It closes a cabinet's top, sloped face and back in dusty, splashed halls; 300 a year. From the column's axis at floor level (x forward), the sides span 370 mm, top out at z 1,003 (1,005 ahead of x 227), slope down 42° from x 555 toward the front at 835 and carry M4 nuts at y ±171, x −185, −145, −81, 111 and 195; a 200 mm square plate, which sways, rises through the origin (foam on its 224 mm square ledge seals against the top's underside), a grommet with a 26 mm neck at x −215, lamps at x 480, y ±130. A 180 x 280 mm screen lies 176 mm down the slope, five buttons and a USB socket at 291; the back (x −285, deck at z 165) takes a 104 mm filter at z 880, air units and drain at y −30, z 670, 540 and 215, couplers at y −130, z 420 and 350, and at y 115 an inlet (z 240) and five sockets (z 330 to 490).

Splashes land on the top, so I want no seam across it. Back, top and slope are one piece of 2 mm DC01 with two bends, 90° at the rear and 42° at the front. All the openings are laser cut in the flat.

As far forward as x 225 the sheet is 370 mm wide and lies on the sides, where ten screws hold it. Ahead of that it narrows to 366 mm and drops between the sides, so that the long edges can be welded and ground flush.

The opening round the column's plate is 203 mm square. The 1.5 mm all round lets the plate sway without touching the shell.

Buttons, lamps, sockets, couplers and drain all get the same 22.5 mm hole, so any standard 22 mm fitting goes in. Clinch nuts hold the filter and the mains inlet, which are screwed on from outside. The piece is coated after welding.

CAD program (CadQuery, mm):

```python
"""Roof. Rear wall, roof and slope in one sheet. x and y run from the column's axis; z = 0 is the top's underside, 1,003 mm above the floor."""

from math import cos, radians, sin, tan
import cadquery as cq

CLEARANCE = {3: 3.4, 4: 4.5, 5: 5.5, 6: 6.6, 8: 9, 10: 11, 12: 13.5}
CLINCH = {3: (4.2, 6.3, 1.5), 4: (5.4, 7.9, 2)}  # self-clinching nuts: shank, body and its height
BOX_GLAND_X = -215
BOX_GLAND = 25
DECK = 15
BEAM_H = 150
DECK_Z = BEAM_H + DECK
MOUNT = 200
MOUNT_R = 8
SHEET, BEND_R = 2, 2
CAB_REAR, CAB_FRONT, CAB_W, CAB_TOP = -285, 835, 370, 1005
SLOPE_X = 555
SLOPE = 42
CAB_CHAMFER = 28
SLOPE_LENGTH = (CAB_FRONT - SLOPE_X) / cos(radians(SLOPE))
COVER_X = 15
COVER_SCREWS = 96
TAB_END = 225
REAR_SIDE_SCREWS, SIDE_SCREWS = (-185, -145), (195, 470, 750)
PANEL_HOLE = 22.5
SCREEN_AT = 176
SCREEN_CASE = (180, 280, 36)
SCREEN_STUDS = (140, 296)
KEYS_AT, KEY_PITCH, KEYS, USB_Y = 291, 52, 5, 140
LAMP_X = 480
LAMP_Y = 130
VENT_W = 148
VENT_H = 126
FAN = 104
AIR_Y, AIR_Z = -130, (420, 350)
MAINS_Y = 115
MAINS_Z = 240
EXHAUST_Z = 880
SOCKETS, SOCKET_Z, SOCKET_PITCH = ("scanner", "outside stop", "conveyor", "pallet sensors", "network"), 330, 40  # above the mains inlet
AIR_UNITS, AIR_UNIT_Y, DRAIN_Z = {"Air valve": (670, 80, 28, 40, ()), "Air regulator": (540, 110, 150, 56, (-25, 25))}, -30, 215
INLET = (32, 25, 60)
INLET_SCREWS = 42
EAR = 8  # from a unit's side to its screw


def corners(length, width, x=0, y=0):
    return [(x + i * length / 2, y + j * width / 2) for i, j in ((1, 1), (-1, 1), (-1, -1), (1, -1))]


def window(width, height, r, x=0, y=0):
    """A rectangular opening with rounded corners."""
    return cq.Sketch().push([(x, y)]).rect(width, height).reset().vertices().fillet(r)


def setback(angle):
    """From the outside corner of a bend to where it begins."""
    return (BEND_R + SHEET) * tan(radians(abs(angle) / 2))


def bend(x, angle, width):
    """A bend down from the top's edge at x: to the front for a positive angle."""
    def at(r, turn):
        return x + r * sin(radians(turn)), r * cos(radians(turn)) - BEND_R

    outer = BEND_R + SHEET
    return (
        cq.Workplane("XZ")
        .moveTo(*at(outer, 0))
        .threePointArc(at(outer, angle / 2), at(outer, angle))
        .lineTo(*at(BEND_R, angle))
        .threePointArc(at(BEND_R, angle / 2), at(BEND_R, 0))
        .close()
        .extrude(width / 2, both=True)
    )


ON_TOP = cq.Workplane("XY", origin=(0, 0, SHEET))
ON_SLOPE = cq.Workplane(cq.Plane(
    origin=(SLOPE_X, 0, SHEET),
    xDir=(cos(radians(SLOPE)), 0, -sin(radians(SLOPE))),
    normal=(sin(radians(SLOPE)), 0, cos(radians(SLOPE))),
))  # x down the slope
ON_REAR = cq.Workplane(cq.Plane(origin=(CAB_REAR, 0, SHEET - CAB_TOP), xDir=(0, -1, 0), normal=(-1, 0, 0)))  # y up from the floor
TOP_SCREW = 14

roof_screws = [
    (x, side * (CAB_W / 2 - TOP_SCREW))
    for side in (-1, 1)
    for x in (*REAR_SIDE_SCREWS, COVER_X - COVER_SCREWS, COVER_X + COVER_SCREWS, SIDE_SCREWS[0])
]
keys = [(KEYS_AT, (k - (KEYS - 1) / 2) * KEY_PITCH) for k in range(KEYS)] + [(KEYS_AT, USB_Y)]
couplers = [(-AIR_Y, z) for z in AIR_Z]
sockets = [(-MAINS_Y, SOCKET_Z + k * SOCKET_PITCH) for k in range(len(SOCKETS))]
knobs = [(-AIR_UNIT_Y + x, unit[0]) for unit in AIR_UNITS.values() for x in unit[4]]
in_the_wall = [*couplers, *sockets, (-AIR_UNIT_Y, DRAIN_Z), *knobs]
unit_screws = [
    (-AIR_UNIT_Y + side * (w / 2 - EAR), z + (h / 2 - EAR) * bool(unit_knobs))
    for z, w, h, _, unit_knobs in AIR_UNITS.values()
    for side in (1, -1)
]
inlet_screws = [(-MAINS_Y + side * INLET_SCREWS / 2, MAINS_Z) for side in (1, -1)]
vent_screws = corners(VENT_W - 16, VENT_H - 16, 0, EXHAUST_Z)

y, x0, x1 = CAB_W / 2 - SHEET, CAB_REAR + setback(90), SLOPE_X - setback(SLOPE)
clip, wall = CAB_CHAMFER - SHEET, CAB_W / 2 - CAB_CHAMFER - 1.5
short = SLOPE_LENGTH - clip / cos(radians(SLOPE))
half = [(x0, CAB_W / 2 - CAB_CHAMFER + setback(90)), (CAB_REAR + CAB_CHAMFER, CAB_W / 2), (TAB_END, CAB_W / 2), (TAB_END, y), (x1, y)]
slope_half = [(setback(SLOPE), y), (short, y), (SLOPE_LENGTH, y - clip)]

top = cq.Workplane("XY").polyline(half + [(x, -side) for x, side in half[::-1]]).close().extrude(SHEET)
rear = cq.Workplane("XY", origin=(CAB_REAR, 0, SHEET - CAB_TOP + DECK_Z)).box(
    SHEET, 2 * wall, CAB_TOP - DECK_Z - setback(90), centered=(False, True, False)
)
slope = (
    cq.Workplane(ON_SLOPE.plane)
    .polyline(slope_half + [(x, -side) for x, side in slope_half[::-1]])
    .close()
    .extrude(-SHEET)
)
roof = top.union(bend(x0, -90, 2 * wall)).union(rear).union(bend(x1, SLOPE, 2 * y)).union(slope)

roof = (
    roof.copyWorkplane(ON_TOP)
    .placeSketch(window(MOUNT + 3, MOUNT + 3, MOUNT_R + 1.5))
    .cutBlind(-SHEET)
    .pushPoints([(LAMP_X, LAMP_Y), (LAMP_X, -LAMP_Y)])
    .circle(PANEL_HOLE / 2)
    .cutBlind(-SHEET)
    .pushPoints(roof_screws)
    .circle(CLEARANCE[4] / 2)
    .cutBlind(-SHEET)
    .pushPoints([(BOX_GLAND_X, 0)])
    .circle((BOX_GLAND + 1) / 2)
    .cutBlind(-SHEET)
)
roof = (
    roof.copyWorkplane(ON_SLOPE)
    .placeSketch(window(SCREEN_CASE[0] + 1, SCREEN_CASE[1] + 1, 3, SCREEN_AT, 0))
    .cutBlind(-SHEET)
    .pushPoints(keys)
    .circle(PANEL_HOLE / 2)
    .cutBlind(-SHEET)
    .pushPoints(corners(*SCREEN_STUDS, SCREEN_AT, 0))
    .circle(CLEARANCE[4] / 2)
    .cutBlind(-SHEET)
)
roof = (
    roof.copyWorkplane(ON_REAR)
    .placeSketch(
        window(FAN + 1, FAN + 1, 3, 0, EXHAUST_Z),
        window(INLET[0] + 0.6, INLET[1] + 0.6, 3, -MAINS_Y, MAINS_Z),
    )
    .cutBlind(-SHEET)
    .pushPoints(in_the_wall)
    .circle(PANEL_HOLE / 2)
    .cutBlind(-SHEET)
    .pushPoints(unit_screws)
    .circle(CLEARANCE[4] / 2)
    .cutBlind(-SHEET)
    .pushPoints(inlet_screws)
    .circle(CLINCH[3][0] / 2)
    .cutBlind(-SHEET)
    .pushPoints(vent_screws)
    .circle(CLINCH[4][0] / 2)
    .cutBlind(-SHEET)
)

result = roof
```
